To be moved, a robot is lifted by a forklift truck through two brackets, one on each side. Each bracket meets the robot's casting at two places. Design the piece that makes this contact; 1,600 are needed a year, half of them used turned over.

Sizes are across and up from the shoulder axis, on the casting's milled pad:

- M16 threads, 30 mm deep, at (226, 58) and (160, 172).
- The corners of the pad's milled face: about (190, 31), (254, 31), (240, 122), (172, 206), (126, 159), well rounded. A round recess of 197 mm radius about the shoulder axis cuts into its inner side.
- The bracket's shelf, 10 mm thick, joins from the outside with its underside at height 138, from 150 across outward. A 10 mm rib under it, centred at 200 across, reaches down to height 48.
- The fork lifts with about 4.5 kN per contact, 275 mm out from the pad.

The lift turns the bracket upward with 4.5 kN × 0.275 m = 1.24 kN m. Above the shelf the 10 mm plate stands free, and bends before its top edge, at height 198, can press hard. So the contact presses behind the shelf, near height 143, and pulls at its lower screw, 85 mm below. That screw takes 1.24 kN m / 0.085 m = 14.6 kN, which is little for an M16.

A flat plate of S355, 10 mm thick, matches the shelf and the rib it is welded to. S355 welds without preheating at this thickness. The outline follows the pad, but the plate does not rest on milled metal all round: it stands about 2 mm over the outer edges, and up to 12 mm over the recess on the inner side. Both screws still clamp on metal, as the milled face reaches past their 24 mm heads on every side. It covers the full height of the rib, from 48 to 138, so that the weld runs its whole length.

The holes are 17.5 mm. The plate is the same from both faces, so one laser-cut shape serves the left and right ends of each bracket.

The part in FreeCAD (millimetres):

```python
"""Pocket foot."""

import math
import FreeCAD as App
import Part
from FreeCAD import Vector

M16_CLEAR = 17.5
BRACKET_SCREWS = ((226, 58), (160, 172))
BRACKET_PLATE = 10


def outline(corners):
    """A face with straight sides through corners (u, v, radius)."""
    ends, arcs = [], []
    for before, here, after in zip(corners[-1:] + corners[:-1], corners, corners[1:] + corners[:1]):
        tip, radius = Vector(here[0], here[1], 0), here[2]
        a = (Vector(before[0], before[1], 0) - tip).normalize()
        b = (Vector(after[0], after[1], 0) - tip).normalize()
        half = a.getAngle(b) / 2
        start = tip + a * (radius / math.tan(half))
        end = tip + b * (radius / math.tan(half))
        middle = tip + (a + b).normalize() * (radius * (1 / math.sin(half) - 1))
        ends.append((start, end))
        arcs.append(Part.Arc(start, middle, end).toShape())
    edges = []
    for arc, a, b in zip(arcs, ends, ends[1:] + ends[:1]):
        edges += [arc, Part.LineSegment(a[1], b[0]).toShape()]
    return Part.Face(Part.Wire(edges))


BRACKET_FOOT = [(192, 30, 10), (256, 30, 20), (241, 124, 100), (171, 208, 20), (126, 162, 10)]

piece = outline(BRACKET_FOOT).extrude(Vector(0, 0, BRACKET_PLATE))
for x, y in BRACKET_SCREWS:
    piece = piece.cut(Part.makeCylinder(M16_CLEAR / 2, BRACKET_PLATE + 2, Vector(x, y, -1)))

result = piece
Part.show(result)
```
